- Holds capped tubes on the flat face of a slowly turning laboratory disc, 2 mm thick. 180,000 a year, 60 to a disc.
- Large tube: 16.9 mm across, axis 18 mm above the disc, held by two of these in line, 41 mm apart.
- Small tube: 10.8 mm across, held by one alone.
- The large tube is pressed straight down toward the disc, with 15 N at most on the pair, and lifted out the same way. It must resist 3 N along its axis.
- A hard push must not spoil its grip.
- Neighbours, centre to centre: 20.6 mm on the outer ring, where every second one holds a large tube; 28 mm on the inner ring (90 mm radius), where all may hold one.
- Large tubes may stay in for days. The whole disc is autoclaved at 121 °C.

One spring has to grip both 10.8 and 16.9 mm, stay open for days and survive steam. That points to stainless 301 strip, and the quantity to a progressive die.

Two leaves, 15 mm wide and 0.22 mm thick, rise from a flat foot. Free, they stand about 9 mm apart inside, so they grip the small tube. The large one moves each leaf by 3.95 mm, 19.5 mm along it from the foot: 1.5 × 190,000 × 0.22 × 3.95 / 19.5² = 650 MPa, against at least 965 at yield in full-hard strip, which is the temper to order.

A 42 degree bend turns each leaf inward over the tube and pulls it down. Flared tips, 4.5 mm long with rounded corners, guide it in.

A 4.5 mm wide rest, bent up from the foot and hollowed to 8.55 mm radius, stops a tube that is pushed too far. The foot has two 2.5 mm rivet holes, 7.5 mm apart along the tube. Push and grip forces must be measured on first samples.

The part in FreeCAD (millimetres):

```python
"""Clip."""

import FreeCAD as App
import Part
from FreeCAD import Vector
from math import copysign, cos, radians, sin, tan

RIVET_PITCH = 7.5
RIVET_HOLE = 2.5
TUBE_D = 16.9
TUBE_H = 18
CLIP_T, CLIP_W, CLIP_BEND, CLIP_TIP, CLIP_TIP_R = 0.22, 15, 1, 4.5, 4.3
CLIP_LEAN, CLIP_VEE, CLIP_FLARE = 17, 42, 82  # the leaf from upright with a tube in, and its two bends
CLIP_SPREAD = 13.5  # degrees that a 15 mL tube spreads each leaf; the free vee is 9 across, and grips 1.5 mL tubes of 10.5 to 11
REST_W, REST_RUN, REST_BEND, REST_R = 4.5, 0.5, 1.5, TUBE_D / 2 + 0.1  # a cradle that stops the tube before the leaves are overstrained


def clip_steps(closed):
    """Half a clip from the middle of its foot: each flat and the bend after it. With closed at 0 the vee lies on the large tube; closed is how far each leaf springs in without it, in degrees."""
    r, reach, lean = CLIP_BEND + CLIP_T / 2, (TUBE_D + CLIP_T) / 2 - 0.03, radians(CLIP_LEAN)
    rise, heel = TUBE_H - CLIP_T / 2 - reach * sin(lean), r * tan(radians(90 - CLIP_LEAN) / 2)
    flank, rolled = (reach - r) * tan(radians(CLIP_VEE / 2)), heel + r * radians(closed) / 2
    return [(reach * cos(lean) - rise * tan(lean) - rolled, 90 - CLIP_LEAN + closed), (rise / cos(lean) - rolled + flank, CLIP_VEE), (flank, -CLIP_FLARE), (CLIP_TIP, 0)]


def normal(angle):
    """Unit vector to the left of a heading."""
    return Vector(-sin(angle), cos(angle), 0)


def strip_section(steps, radius):
    half = CLIP_T / 2
    at, angle = Vector(0, half, 0), 0
    right, left = [], []
    for flat, bend in steps:
        end = at + Vector(cos(angle), sin(angle), 0) * flat
        for side, d in ((right, -half), (left, half)):
            shift = normal(angle) * d
            side.append(Part.LineSegment(at + shift, end + shift).toShape())
        at = end
        if bend:
            r = copysign(radius + half, bend)
            centre = at + normal(angle) * r
            turn = radians(bend)
            for side, d in ((right, -half), (left, half)):
                points = [centre - normal(angle + turn * f) * (r - d) for f in (0, 0.5, 1)]
                side.append(Part.Arc(*points).toShape())
            angle += turn
            at = centre - normal(angle) * r
    tip = Part.LineSegment(at - normal(angle) * half, at + normal(angle) * half).toShape()
    foot = Part.LineSegment(Vector(0, CLIP_T, 0), Vector(0, 0, 0)).toShape()
    return Part.Face(Part.Wire(right + [tip] + left[::-1] + [foot]))


closed = CLIP_SPREAD

upright = App.Rotation(Vector(1, 0, 0), 90)

leaf = strip_section(clip_steps(closed), CLIP_BEND).extrude(Vector(0, 0, CLIP_W))
leaf.Placement = App.Placement(Vector(-CLIP_W / 2, 0, 0), App.Rotation(Vector(0, 0, 1), 90) * upright)
tip = [e for e in leaf.Edges if e.Length < 2 * CLIP_T and e.CenterOfMass.z > TUBE_H]
leaf = leaf.makeFillet(CLIP_TIP_R, tip)

rest = strip_section([(CLIP_W / 2 + REST_RUN, 90), (TUBE_H - REST_R, 0)], REST_BEND).extrude(Vector(0, 0, REST_W))
rest.Placement = App.Placement(Vector(0, -REST_W / 2, 0), App.Rotation(Vector(0, 0, 1), 180) * upright)

part = leaf.fuse([leaf.mirror(Vector(0, 0, 0), Vector(0, 1, 0)), rest]).removeSplitter()
part = part.cut(Part.makeCylinder(REST_R, CLIP_W, Vector(-1.5 * CLIP_W - REST_RUN, 0, TUBE_H), Vector(1, 0, 0)))
for x in (-RIVET_PITCH / 2, RIVET_PITCH / 2):
    part = part.cut(Part.makeCylinder(RIVET_HOLE / 2, 3 * CLIP_T, Vector(x, 0, -CLIP_T)))

result = part.removeSplitter()
Part.show(result)
```
